Close the left gearbox of a welding robot and carry the outer ends of its shafts. Datum: output axis at the joint face; x forward, y down, z outward.

- Output: taper roller bearing 100 x 20 from z 0, its cup 16 wide from z 4, behind it a shim 90 x 100 x 0.5; screw heads on the shaft end reach z 32.5 within 31 mm radius.
- Ball bearings: 47 x 14 at (−74.7, 87.4); 35 x 11 at (−155, 102.5). Both slide 0.3 mm.
- Motor at (−121.5, 147.3), face at z 22: 96 square, 60 mm spigot, 20 mm pinion reaching through the cover, M6 on a 110 circle from −7°, 60 x 2 O-ring, ±0.25 mm of adjustment.
- Case outline: tangents round circles at (0, 0) R122, (−72, −35) R62, (−165, 122) R80, (−122, 143) R76. Twelve M8 lie 9 mm inside it, evenly spaced from the front; two 8 mm pins, half the rim apart, lie midway between screws.
- Cable clip, M6: (−48, 32), z 46.

Allow 10 kN on the output bearing. Oil inside, spatter outside. 1,000 a year.

The seats decide the thickness. The cup needs 20.5 mm and the larger ball bearing 14.3, so the cover is a 20 mm plate with bosses over two of the shafts. In iron it would weigh 2.7 times as much; sand-cast A356 is strong enough, as 10 kN on the cup's 100 x 16 mm is only 6.3 N/mm².

A round boss rises to z 46. Inside it a 90 mm pocket ends at z 36, 3.5 mm clear of the screw heads, under a 10 mm roof. The clip's thread goes into the solid ring beside the pocket.

All three bearing seats open to the joint face and can be bored from that side. The motor's hole is 60.5 mm wide, so the motor can slide to set its pinion's backlash. The boss over the larger ball bearing is 46 mm wide and stands 4.7 mm from the motor's flange, or 4.4 mm when the motor slides toward it. A 54 mm boss would leave only 0.7 and 0.4 mm, and a sand casting can stray by 1 mm and foul the flange. The bearing's seat lies wholly in the plate below, so the boss needn't be wider than the seat.

Screw heads sink into 20 mm counterbores and clamp 12 mm of metal. Two M8 threads jack the cover off its pins, and two pockets behind the cup take a puller's claws. Two M16 plugs serve the oil.

CAD program (CadQuery, mm):

```python
"""Left cover. The joint face lies at z 51 here: take 51 off each level for the brief's z. It is drawn as the right cover, with y up, and mirrored at the end."""

import math
import cadquery as cq


def polar(radius, angle, centre=(0, 0)):
    return centre[0] + radius * math.cos(math.radians(angle)), centre[1] + radius * math.sin(math.radians(angle))


def bolt_circle(d, count, first=0):
    return [polar(d / 2, first + 360 * k / count) for k in range(count)]


def angle_between(a, b, opposite):
    return math.degrees(math.acos((a * a + b * b - opposite * opposite) / (2 * a * b)))


def centres(stage):
    return stage[0] * (stage[1] + stage[2]) / 2


LEAD_IN = 0.5
CUP_FIT = 0.05
END_FLOAT = 0.3  # of a shaft between two ball bearings
SHIM = 0.5
MOTOR_SLIDE = 0.25  # of a motor on its screws, each way, to set the backlash of its pinion
RING_PLAY = 0.01  # the sliding seat (H6) of an intermediate shaft's bearing, over the ring's size
PITCH = {6: 1}
CLEAR = {8: 9}
CENTRE = [(0, 0)]
IDLER_SEATS = {"Second": 47 + RING_PLAY, "First": 35 + RING_PLAY}
STAGE_1, STAGE_2, STAGE_3 = (1, 18, 94), (1.5, 17, 92), (2.5, 17, 75)
MOTOR_FROM_SECOND = 76
CASE_H = 51
MOTOR_FACE = 73
RIM_INSET = 9


def train(to_second, to_motor, hand):
    """Where the second shaft, the first shaft and the motor stand round an output."""
    second = polar(centres(STAGE_3), to_second)
    swing = angle_between(centres(STAGE_2), MOTOR_FROM_SECOND, centres(STAGE_1))
    return second, polar(centres(STAGE_2), to_motor - hand * swing, second), polar(MOTOR_FROM_SECOND, to_motor, second)


SECOND, FIRST, MOTOR = train(229.5, 232, 1)
MOTOR_TURN = 232
SIDE_CASE = [(0, 0, 122), (-72, 35, 62), (-165, -122, 80), (-122, -143, 76)]
RIM_SCREWS = 12
COVER_TOP, COVER_BOSS, COVER_BOSS_R, COVER_BLEND = 71, 97, 76, 4
COVER_CLIP = (-48, 32)
OIL_PLUGS = [(-52, 76), (-42, -138)]
MAIN_MOTOR = (96, 170, 60, 110, 6, 10)
MOTOR_O_RING_SEAT = MAIN_MOTOR[2] + 5.4


def lobed(lobes, inset=0):
    """The outline round a list of lobes."""
    ring = [(x, y, r - inset) for x, y, r in lobes]
    pairs = list(zip(ring, ring[1:] + ring[:1]))
    normals = [math.degrees(math.atan2(b[1] - a[1], b[0] - a[0]) - math.acos((a[2] - b[2]) / math.dist(a[:2], b[:2]))) for a, b in pairs]
    outline = cq.Workplane("XY", origin=(0, 0, CASE_H)).moveTo(*polar(ring[0][2], normals[-1], ring[0]))
    for (a, b), before, after in zip(pairs, normals[-1:] + normals, normals):
        middle = polar(a[2], before + (after - before) % 360 / 2, a)
        outline = outline.threePointArc(middle, polar(a[2], after, a)).lineTo(*polar(b[2], after, b))
    return outline.close()


def round_rim(lobes, count, first):
    """Evenly spaced places on the rim of a gear case, from its front."""
    rim = lobed(lobes, RIM_INSET).val()
    start = rim.startPoint()
    front = -math.atan2(start.y, start.x) * (lobes[0][2] - RIM_INSET) / rim.Length()
    return [rim.positionAt((front + (k + first) / count) % 1).toTuple()[:2] for k in range(count)]


def holes(places, mouth, rows, lead=0):
    """Stepped holes from a face: each row is (diameter, level of its floor). Fits have a lead-in at the mouth."""
    z = mouth + math.copysign(lead, rows[0][1] - mouth)
    points = [(0, mouth)]
    if lead:
        points.append((rows[0][0] / 2 + lead, mouth))
    for d, end in rows:
        points += [(d / 2, z), (d / 2, end)]
        z = end
    points.append((0, z))
    cutter = cq.Workplane("XZ").polyline(points).close().revolve(360, (0, 0, 0), (0, 1, 0)).val()
    return cq.Workplane("XY").pushPoints(places).eachpoint(lambda at: cutter.moved(at))


def bore(places, mouth, *rows):
    return holes(places, mouth, rows, LEAD_IN)


def drill(places, mouth, *rows):
    return holes(places, mouth, rows)


def tap(places, d, mouth, end):
    """Blind threads, drilled three pitches deeper."""
    return holes(places, mouth, ((d, end), (d - PITCH[d], end + math.copysign(3 * PITCH[d], end - mouth))))


SIDE_SCREWS, SIDE_DOWELS = round_rim(SIDE_CASE, RIM_SCREWS, 0), round_rim(SIDE_CASE, 2, -1 / 12)
SIDE_JACKS = round_rim(SIDE_CASE, 2, 1 / 12)
MOTOR_SCREWS = [polar(MAIN_MOTOR[3] / 2, MOTOR_TURN + 45 + 90 * k, MOTOR) for k in range(4)]

# the casting
case = lobed(SIDE_CASE).extrude(COVER_TOP - CASE_H, taper=3).edges(">Z").fillet(7)
boss = (
    cq.Workplane("XY", origin=(0, 0, COVER_TOP))
    .circle(COVER_BOSS_R + 4)
    .extrude(COVER_BOSS - COVER_TOP, taper=8)
    .edges(">Z")
    .fillet(5)
)
# slim, so that even a stray casting clears the motor's flange
second_boss = (
    cq.Workplane("XY", origin=(*SECOND, COVER_TOP))
    .circle(23)
    .extrude(COVER_BOSS + 2 - COVER_TOP, taper=3)
    .edges(">Z")
    .fillet(6)
)
motor_pad = (
    cq.Workplane("XY", origin=(*MOTOR, COVER_TOP))
    .transformed(rotate=(0, 0, MOTOR_TURN))
    .rect(97, 97)
    .extrude(MOTOR_FACE - COVER_TOP)
    .edges("|Z")
    .fillet(16)
)
plug_pads = cq.Workplane("XY", origin=(0, 0, COVER_TOP)).pushPoints(OIL_PLUGS).circle(15).extrude(MOTOR_FACE - COVER_TOP)

cover = (
    case.union(boss)
    .union(second_boss)
    # the full circles on the deck are the feet of the two bosses
    .edges("%CIRCLE")
    .filter(lambda e: abs(e.Center().z - COVER_TOP) < 0.1 and (e.startPoint() - e.endPoint()).Length < 0.001)
    .fillet(COVER_BLEND)
    .union(motor_pad)
    .union(plug_pads)
)

cover = (
    cover.cut(bore(CENTRE, CASE_H, (100 - CUP_FIT, CASE_H + 20 + SHIM), (90, COVER_BOSS - 10)))
    .cut(drill(bolt_circle(79, 2), CASE_H + 20 + SHIM, (20, CASE_H + 26)))  # room for a puller's claws behind the cup
    # seats of the intermediate shafts and of the motor with its O-ring
    .cut(bore([SECOND], CASE_H, (IDLER_SEATS["Second"], CASE_H + 14 + END_FLOAT), (40, CASE_H + 16)))
    .cut(bore([FIRST], CASE_H, (IDLER_SEATS["First"], CASE_H + 11 + END_FLOAT), (29, CASE_H + 13)))
    .cut(drill([MOTOR], MOTOR_FACE, (MOTOR_O_RING_SEAT, MOTOR_FACE - 1.6), (MAIN_MOTOR[2] + 2 * MOTOR_SLIDE, MOTOR_FACE - 5), (30, CASE_H)))
    .cut(tap(MOTOR_SCREWS, 6, MOTOR_FACE, MOTOR_FACE - 12))
    .cut(drill(SIDE_SCREWS, MOTOR_FACE, (20, CASE_H + 12), (CLEAR[8], CASE_H)))
    .cut(bore(SIDE_DOWELS, CASE_H, (8, CASE_H + 11)))
    .cut(drill(SIDE_JACKS, CASE_H, (8, COVER_TOP)))
    .cut(drill(OIL_PLUGS, MOTOR_FACE, (16, CASE_H)))
    .cut(tap([(COVER_CLIP[0], -COVER_CLIP[1])], 6, COVER_BOSS, COVER_BOSS - 10))
)

result = cover.mirror("XZ")
```
